Forty turns of this shaft turn a dividing head's spindle once. It needs a worm at one end and a seat for a hand crank at the other. Datum: the plane through the wheel's middle, positive toward the crank.

- Wheel: 40 teeth, module 1.25, 20°, 12 mm wide, made for a 20 mm pitch diameter worm at 35 mm centres. Single start, right-hand.
- Bearing: 14 mm bore, from 24 to 71 mm. A 3 mm bronze spacer stands in front of it.
- A 10 mm ball, on a fixed face at −20 mm, takes the inward thrust.
- Crank: 10 mm slot, from 75 to 85 mm, on a 1.5 mm washer; clamped by an M6 screw.
- Axial load 800 N either way.
- The work must not drive the crank.
- The shop has no thread grinder.
- 2,000 a year, oiled.

The thread must be hard yet cannot be ground afterwards. Nitriding 31CrMoV9 needs no quench to bend it, so the thread is chased on the lathe and used as cut; only the journal is ground.

Lead angle is atan(1.25/20) = 3.6°, low enough for friction to hold the wheel. The worm is 22 mm over the crests and 23 mm long, almost six pitches, with chamfered ends so that no thin thread is left.

A 21 mm collar bears on the spacer against outward thrust. At the other end, an 8 mm deep pocket holds the ball, with 2 mm showing. It gives a small, low-friction contact on the axis.

The worm overhangs its bearing by 24 mm. A separating force of 800 × tan 20° = 291 N and the axial load's moment of 800 × 10 = 8,000 N mm together bend a 14 mm cantilever of that length by under 0.01 mm, so no second bearing is fitted. The crank end has two flats 9.9 mm apart, and stops 0.5 mm short of the crank's face so that the screw clamps the crank.

CAD program (build123d, mm):

```python
"""Worm shaft."""

from math import pi, radians, tan
from build123d import *

CUT = Mode.SUBTRACT
UP, DOWN = (Align.CENTER, Align.CENTER, Align.MIN), (Align.CENTER, Align.CENTER, Align.MAX)
COARSE = {3: 0.5, 4: 0.7, 5: 0.8, 6: 1, 8: 1.25, 10: 1.5}
TAP_DRILL = {3: 2.5, 4: 3.3, 5: 4.2, 6: 5, 8: 6.8, 10: 8.5}
FIT = 0.03
TILT = 42
CRANK_ANGLE = 267
MODULE = 1.25
WORM_D = 20
WORM_L = 23
WORM_CHAMFER = 2.5
WORM_LEAD = pi * MODULE
WORM_OD = WORM_D + 1.6 * MODULE
WORM_ROOT = WORM_D - 2.5 * MODULE
WORM_NECK_D, WORM_FLAT, WORM_PHASE = WORM_ROOT - 0.4, WORM_LEAD / 2 - 2.5 * MODULE * tan(radians(20)), (CRANK_ANGLE - TILT) / 360
SHAFT_D, SHAFT_BACK, COLLAR_D, COLLAR_AT, COLLAR_END, BALL_D, BALL_SEAT = 14, -18, 21, 18, 21, 10, 8
CRANK_AT = 75
CRANK_T = 10
CRANK_SLOT_W = 10
CRANK_FACE = CRANK_AT + CRANK_T
FLATS, SHAFT_END = CRANK_SLOT_W - 0.1, CRANK_FACE - 0.5
CRANK_SEAT_T = 1.5
FLATS_AT = CRANK_AT - CRANK_SEAT_T
SHAFT_TAP = [Pos(0, 0, SHAFT_END)], 6, 9


def steps(start, *lengths, mode=Mode.ADD):
    """Diameters along Z from start, each as (diameter, where it ends)."""
    for d, end in lengths:
        with Locations((0, 0, start)):
            Cylinder(d / 2, end - start, align=UP, mode=mode)
        start = end


def rims(part, *corners):
    """The circular edges about Z at these (diameter, z)."""
    circles = part.edges().filter_by(GeomType.CIRCLE)
    return [e for e in circles for d, z in corners if abs(e.radius - d / 2) + (e.arc_center - Vector(0, 0, z)).length < 1e-3]


def drilled(places, d, depth):
    with Locations(*places):
        Cylinder(d / 2, depth, align=DOWN, mode=CUT)
        Cylinder(d / 2, 0.5, align=UP, mode=CUT)


def tapped(places, size, depth, blind=True):
    drilled(places, size, depth)
    if blind:
        drilled(places, TAP_DRILL[size], depth + 2 * COARSE[size])


mouth = WORM_FLAT / 2 + 2.5 * MODULE * tan(radians(20))
with BuildSketch(Plane.XZ) as section:
    Polygon((WORM_ROOT / 2, -WORM_FLAT / 2), (WORM_ROOT / 2 + 2.5 * MODULE, -mouth), (WORM_ROOT / 2 + 2.5 * MODULE, mouth), (WORM_ROOT / 2, WORM_FLAT / 2), align=None)
turn = sweep(section.sketch, Helix(WORM_LEAD, WORM_LEAD, WORM_D / 2), is_frenet=True)
with BuildPart() as worm:
    steps(SHAFT_BACK, (WORM_NECK_D, -WORM_L / 2), (WORM_OD, WORM_L / 2), (WORM_NECK_D, COLLAR_AT))
    chamfer(rims(worm, (WORM_OD, -WORM_L / 2), (WORM_OD, WORM_L / 2)), WORM_CHAMFER)
    for k in range(-5, 3):
        add(Pos(0, 0, (k + WORM_PHASE) * WORM_LEAD) * turn, mode=CUT)
    steps(COLLAR_AT, (COLLAR_D, COLLAR_END), (SHAFT_D - FIT, SHAFT_END))
    steps(SHAFT_BACK, (BALL_D + 0.1, SHAFT_BACK + BALL_SEAT), mode=CUT)
    with Locations(*[(side * (FLATS + SHAFT_D) / 2, 0, FLATS_AT) for side in (-1, 1)]):
        Box(SHAFT_D, SHAFT_D, SHAFT_END - FLATS_AT, align=UP, mode=CUT)
    tapped(*SHAFT_TAP)

result = worm.part
```
